A 7 litre air tank hangs upright beside the head of a manipulator, behind the edge of a steel upright. It needs two identical holders, one at each of its feet.

All distances run backward from the head's axis, along the upright's outer face:
- tapped M6 holes in the upright at 33 and 48, on one level;
- the upright's rear edge at 72 beside the lower holder, and at about 56 beside the upper one;
- in front of the lower holder, a levelling strip on the same face, with its edge at 21, or as far back as 23.7 when it is swung;
- the tank's foot centred at 150. The foot is 40 long and 28 high, with an M10 thread, and is screwed from the inboard side.

The tank is 480 high, with its feet 240 apart and its axis 91 outboard of their faces. It weighs about 6 kg with fittings, and someone may lean on it with 150 N. It must come off without disturbing the head. Indoor use, 120 holders a year.

All the fixing points lie in one plane, so a flat strip does the job: S355, laser-cut, 6 mm thick and zinc plated.

Leaning on the tank is the worst case. At the tank's top, 150 N puts 225 N on the upper strip, and the tank's weight, which hangs 91 mm outboard, pulls it outward with another 22 N. Together they act 102 mm beyond the outer M6 screw, about 25 Nm. The hole there leaves 21.4 mm of the strip's width, 6 thick, which sees about 200 MPa. S355 yields at 355 MPa, so the strip holds. Otherwise the tank's weight acts in the strip's plane, where it is far stiffer.

The strip is as high as the tank's foot and ends level with it, 20 mm past the M10 screw, so the foot is fully backed. Two M6 screws hold the other end, since one would let the strip turn under the weight. Clearance holes of 6.6 and 11 mm take up small errors between the tank's feet. The corners are rounded to 5 mm. The front end, at 24, clears the levelling strip by only 0.3 mm at full swing, so the lower holder is pushed back in its holes before the M6 screws are tightened.

The model, in FreeCAD:

```python
"""Tank strap."""

import FreeCAD as App
import Part
from FreeCAD import Vector

CLEAR = {4: 4.5, 5: 5.5, 6: 6.6, 8: 9, 10: 11, 12: 13.5, 14: 15.5, 16: 16.5, 20: 21}  # ISO 273, except 16.5, which is tighter
TANK_X = -150
STRAP_T = 6
STRAP_SCREWS = (-48, -33)


def through(shape, points, d):
    """Holes along z, right through."""
    holes = [Part.makeCylinder(d / 2, STRAP_T + 2, Vector(x, y, -1)) for x, y in points]
    return shape.cut(holes)


strap = Part.makeBox(-24 - (TANK_X - 20), 28, STRAP_T, Vector(TANK_X - 20, -14, 0))
corners = [e for e in strap.Edges if e.BoundBox.ZLength > STRAP_T / 2]
strap = strap.makeFillet(5, corners)
strap = through(strap, [(x, 0) for x in STRAP_SCREWS], CLEAR[6])
strap = through(strap, [(TANK_X, 0)], CLEAR[10])

result = strap
Part.show(result)
```
